Design the arm from which an ankle muscle hangs on the shank of a powered leg orthosis. It pulls with up to 720 N, straight down. Take the upper of two M5 screws as datum; the other is 55 mm below it, and both go through an 8 mm spacer block, 22 mm wide, whose outer face the arm lies on. A load-cell seat with a 13 mm hub rests on the arm 45 mm above the datum. The muscle's 9 mm sleeve passes through there, 46 mm out from the block, without touching. A triangular stiffener 3 mm thick, with 29 mm legs and its corner cut back by 12 mm, has to be joined into the inner corner. Six a year, worn indoors.

At 720 N x 43 mm the upright leg is bent by 31 N m. A strip 20 x 6 mm carries this at 258 MPa where it is whole. Through the upper screw hole 14.5 mm is left, and the stress is 31,000 / 87 = 356 MPa.

The stiffener must be welded, but 304 stainless steel, which welds easily, yields at about 210 MPa. So I choose 42CrMo4: laser-cut, bent once, welded with a preheat of 200 to 300 °C, as it cracks when welded cold, then hardened as one piece and nickel-plated against sweat.

The inside radius is 12 mm, to match the stiffener's cut corner. The stiffener ends 35 mm below the top and the screw sits at 45 mm, which leaves about 5 mm beside a 9.5 mm button head. The sleeve's hole is 9.6 mm, so the pull goes through the load cell and not into the hole's wall. The flange reaches 58 mm, 12 mm past the hole, and the leg is 112 mm long, 12 mm past the lower screw.

The part in CadQuery (millimetres):

```python
"""Shank bracket. x runs up from the leg's lower end, z out from the block's face; the upper screw, the datum, is at x = 67."""

import cadquery as cq

CLEARANCE = {4: 4.5, 5: 5.5, 6: 6.6}
END_CORNER = 2
SHANK_BRACKET = (112, 58, (45, 100), 46)
SHANK_BRACKET_W = 20
SHANK_BRACKET_T = 6
SHANK_BRACKET_R = 12
CELL_BORE = 9.6

width = SHANK_BRACKET_W
t, r = SHANK_BRACKET_T, SHANK_BRACKET_R
screw = 5

leg, reach, screws, rod = SHANK_BRACKET

# A bent strip with the corners of its ends rounded.
part = (
    cq.Workplane("XZ")
    .moveTo(0, 0)
    .lineTo(leg - r - t, 0)
    .tangentArcPoint((leg, r + t), relative=False)
    .lineTo(leg, reach)
    .lineTo(leg - t, reach)
    .lineTo(leg - t, r + t)
    .tangentArcPoint((leg - r - t, t), relative=False)
    .lineTo(0, t)
    .close()
    .extrude(width / 2, both=True)
    .edges("(|Z and <X) or (|X and >Z)")
    .fillet(END_CORNER)
)

screw_holes = (
    cq.Workplane("XY")
    .pushPoints([(leg - down, 0) for down in screws])
    .circle(CLEARANCE[screw] / 2)
    .extrude(t)
)
rod_hole = (
    cq.Workplane("YZ", origin=(leg - t, 0, rod))
    .circle(CELL_BORE / 2)
    .extrude(t)
)

result = part.cut(screw_holes).cut(rod_hole)
```
